- Cap for an unused edge connector on a server card; taken off by hand when a bridge is fitted.
- Datum, mm: y from the board's front end, z from the card's rear face, depth inward from the frame's outer face at z 13.6.
- Opening in the frame: y 12.4–84.6 at z 0, each side leaning in by 3° up to z 13.6, where the shroud closes it; the frame is cut back to depth 10.1.
- Inside the opening: the backplate with its film fills z 0–1.0 from depth 2.3 (the film from 2.5), and the vapour chamber z 10.6–13.6 from depth 8.5, from y 27 on.
- Board: z 2.65–4.22, edge at depth 2.3. The contacts lie at y 19.5–56.5. A slot 3 wide and 9 deep bounds them on each side. The far wall of each slot has a round notch, radius 1.2, centred at depth 8.7.
- The cap must not stand out past depth 0, or sink in when pushed.
- Flame class V-0.
- 100,000 pieces a year.

The cap should come off without a tool, so it snaps into the board's own notches. I mould it in PC-ABS V0, which is tough enough for snap arms. The grade must be rated V-0 down to the 0.6 mm of the hooks; many are rated so only in thicker walls.

A 1.5 mm plate fills the opening with a 0.2 mm gap and the same 3° lean at its ends. Two jaws, 35 mm long, guide it over the contacts with 0.15 mm of play on each face. Four small stops meet the board's edge after 0.1 mm, so the plate can't be pushed in at the board's height.

Its top edge, 9.2 mm above the board, needs a hold of its own. On the jaws alone, a push there rocks the plate until that edge meets the shroud and the jaws meet the board: (0.2 + 0.2) / 6.5 x 9.2 + 0.1 = 0.7 mm in. The other way, the lower jaw rocks between the film and the board, and the top edge leans out by (0.2 + 0.2) / 4 x 10.7 - 0.1 = 1.0 mm. That misses both limits. So I ask the frame's designer for a ledge behind each upper corner of the plate, at z 11.0–13.6 and depth 1.6–5.6, 2 mm wide, to y 15.1 and 81.9. Its edge beside the hook is rounded by 0.5 mm in front, to clear the hook's root, and sharp behind. The bridge must clear both ledges. At the rear the frame is hollow behind its 1.7 mm wall, so it must be filled from the opening to the screw boss at y 87, at z 8.1–13.6 and as deep as the ledge, to carry it. The plate meets the ledges after 0.1 mm, as it does the board. A hook at each ledge, 0.6 mm thick and 1.5 mm wide, catches behind it by 0.5 mm; 0.3 mm is left when the cap sits 0.2 mm to one side. Bent 4.6 mm from the plate, a hook strains by 1.5 x 0.6 x 0.5 / 4.6² = 2.1%, and the two add about 3 N to the pull. The rib ends at y 18 and 79 to give the hooks room. Until the frame has its ledges, the top edge stays loose, so the two parts must be released together.

The two arms are 1.1 mm thick and run in the slots beside the contacts. Their 0.8 mm barbs catch by 0.65 mm. Pushing in strains them by 1.5 x 1.1 x 0.65 / 6.65² = 2.4%, acceptable for short bending. The backs of barbs and hooks slope at 45° and touch the board and the ledges without play, which keeps the plate from standing out. A pull of about 18 N should free the cap, 15 N for the arms and 3 N for the hooks; that, and the fingers' grip on the flush plate, is to be tested.

A 1.2 mm rib stiffens the long plate. Jaws, arms, hooks and rib taper toward their tips. Two shallow recesses lie in the outer face.

The model, in CadQuery:

```python
"""Bridge cover. Its outer face lies on z = 0 and its jaws point up; x and y are the card's y and z."""

from math import radians, tan
import cadquery as cq

SEAM = 13.6
BOARD_Z, BOARD_T, BOARD_INSET = 2.65, 1.57, 2.6
BOARD_TOP = BOARD_Z + BOARD_T
BRIDGE_Y = 38
BRIDGE_W = 37
RELIEF_W = 3
CATCH_X = 9
CATCH_R = 1.2
FRAME_INSET = 0.3
DRAFT = 3
COVER_FRONT = 12.4
COVER_REAR = 84.6
COVER_T, COVER_GAP, JAW_T, JAW_L, JAW_PLAY = 1.5, 0.2, 1.3, 6, 0.15
SNAP_T, SNAP_W, BARB, BARB_LEAD, COVER_PLAY = 1.1, 3, 0.8, 1.3, 0.1
COVER_RIB_Z, COVER_RIB_T, COVER_STOP_YS = 11.2, 1.2, (24.5, 51.5, 66, 82)
SNAP_X, SNAP_Y = BRIDGE_W / 2 + RELIEF_W - JAW_PLAY, BOARD_Z + BOARD_T / 2
BARB_Z = CATCH_X - CATCH_R - FRAME_INSET - JAW_PLAY
COVER_MID = (COVER_FRONT + COVER_REAR) / 2
LEDGE_X, LEDGE_BACK = 33.4, 5.6  # the frame's ledges: distance from the opening's middle, and depth of their backs
HOOK_T, HOOK_W, HOOK_BARB = 0.6, 1.5, 0.7
HOOK_X, HOOK_Y, HOOK_Z = LEDGE_X - COVER_GAP, COVER_RIB_Z + COVER_RIB_T / 2, LEDGE_BACK - COVER_GAP
COVER_RECESS, COVER_RECESS_YS, COVER_RECESS_Z = (9, 3, 0.4), (67, 78.5), 11.2


def rounded(points, r):
    """A sketch from corners (x, y), each rounded by r."""
    return cq.Sketch().polygon([*points, points[0]]).vertices().fillet(r)


def span(x0, x1, y0, y1, r=1):
    return rounded([(x0, y0), (x1, y0), (x1, y1), (x0, y1)], r)


def tapered(half, height):
    """Corners of a section that stands on the plate and narrows upward by 1 degree a side."""
    top = half - height * tan(radians(1))
    return [(-half, COVER_T), (half, COVER_T), (top, COVER_T + height), (-top, COVER_T + height)]


lean, front, rear = SEAM * tan(radians(DRAFT)), COVER_FRONT + COVER_GAP, COVER_REAR - COVER_GAP
jaws = ((BOARD_Z - JAW_PLAY, -1), (BOARD_TOP + JAW_PLAY, 1))

outline = rounded([(front, 0), (rear, 0), (rear - lean, SEAM - COVER_GAP), (front + lean, SEAM - COVER_GAP)], 0.4)
cover = cq.Workplane("XY", origin=(0, 0, COVER_T)).placeSketch(outline).extrude(-COVER_T, taper=1)

# jaws guide it over the bridge fingers
jaw_ends = (
    cq.Workplane("XZ", origin=(BRIDGE_Y, 0, 0))
    .polyline(tapered(BRIDGE_W / 2 - 1, JAW_L))
    .close()
    .extrude(-SEAM)
)
for y, way in jaws:
    jaw = (
        cq.Workplane("YZ", origin=(BRIDGE_Y, 0, 0))
        .polyline([
            (y, COVER_T),
            (y + way * 0.05, COVER_T + JAW_L - 1),
            (y + way * 0.3, COVER_T + JAW_L),
            (y + way * (JAW_T - 0.1), COVER_T + JAW_L),
            (y + way * JAW_T, COVER_T),
        ])
        .close()
        .extrude(BRIDGE_W / 2 - 1, both=True)
    )
    cover = cover.union(jaw.intersect(jaw_ends))

# snap arms; their 45 degree backs let go at 15 N
tip = BARB_Z + BARB + BARB_LEAD
arm_sides = (
    cq.Workplane("YZ", origin=(BRIDGE_Y, SNAP_Y, 0))
    .polyline(tapered(SNAP_W / 2, tip - COVER_T))
    .close()
    .extrude(BRIDGE_W)
)
arm = (
    cq.Workplane("XZ", origin=(BRIDGE_Y, SNAP_Y, 0))
    .polyline([
        (SNAP_X - SNAP_T, COVER_T),
        (SNAP_X, COVER_T),
        (SNAP_X, BARB_Z),
        (SNAP_X + BARB, BARB_Z + BARB),
        (SNAP_X, tip),
        (SNAP_X - SNAP_T + 0.2, tip),
    ])
    .close()
    .extrude(SNAP_W / 2, both=True)
    .intersect(arm_sides)
)
cover = cover.union(arm).union(arm.mirror("YZ", (BRIDGE_Y, 0, 0)))

# hooks hold the top edge behind the frame's ledges
hook_tip = HOOK_Z + HOOK_BARB + BARB_LEAD
hook_sides = (
    cq.Workplane("YZ", origin=(COVER_MID, HOOK_Y, 0))
    .polyline(tapered(HOOK_W / 2, hook_tip - COVER_T))
    .close()
    .extrude(COVER_REAR - COVER_MID)
)
hook = (
    cq.Workplane("XZ", origin=(COVER_MID, HOOK_Y, 0))
    .polyline([
        (HOOK_X - HOOK_T, COVER_T),
        (HOOK_X, COVER_T),
        (HOOK_X, HOOK_Z),
        (HOOK_X + HOOK_BARB, HOOK_Z + HOOK_BARB),
        (HOOK_X, hook_tip),
        (HOOK_X - HOOK_T + 0.1, hook_tip),
    ])
    .close()
    .extrude(HOOK_W / 2, both=True)
    .intersect(hook_sides)
)
cover = cover.union(hook).union(hook.mirror("YZ", (COVER_MID, 0, 0)))

# stiffening rib; it ends short of the hooks
rib = (
    cq.Workplane("XY", origin=(0, 0, COVER_T))
    .placeSketch(span(front + 5.4, rear - 5.4, COVER_RIB_Z, COVER_RIB_Z + COVER_RIB_T, 0.4))
    .extrude(JAW_L, taper=1)
)
cover = cover.union(rib)

# roots of the jaws, arms, hooks and rib
cover = cover.edges(
    cq.selectors.BoxSelector(
        (front + 1, 0.5, COVER_T - 0.1),
        (rear - 1, SEAM - COVER_GAP - 0.5, COVER_T + 0.1),
        boundingbox=True,
    )
).fillet(0.4)

# stops on the board's edge
stops = (
    cq.Workplane("XY", origin=(0, 0, COVER_T))
    .pushPoints([(y, SNAP_Y) for y in COVER_STOP_YS])
    .rect(1, BOARD_T + JAW_T)
    .extrude(BOARD_INSET - FRAME_INSET - COVER_T - COVER_PLAY)
)
cover = cover.union(stops)

for y in COVER_RECESS_YS:
    recess = (
        cq.Workplane("XY", origin=(y, COVER_RECESS_Z, 0))
        .placeSketch(span(-COVER_RECESS[0] / 2, COVER_RECESS[0] / 2, -COVER_RECESS[1] / 2, COVER_RECESS[1] / 2, 0.5))
        .extrude(COVER_RECESS[2], taper=DRAFT)
    )
    cover = cover.cut(recess)

result = cover
```
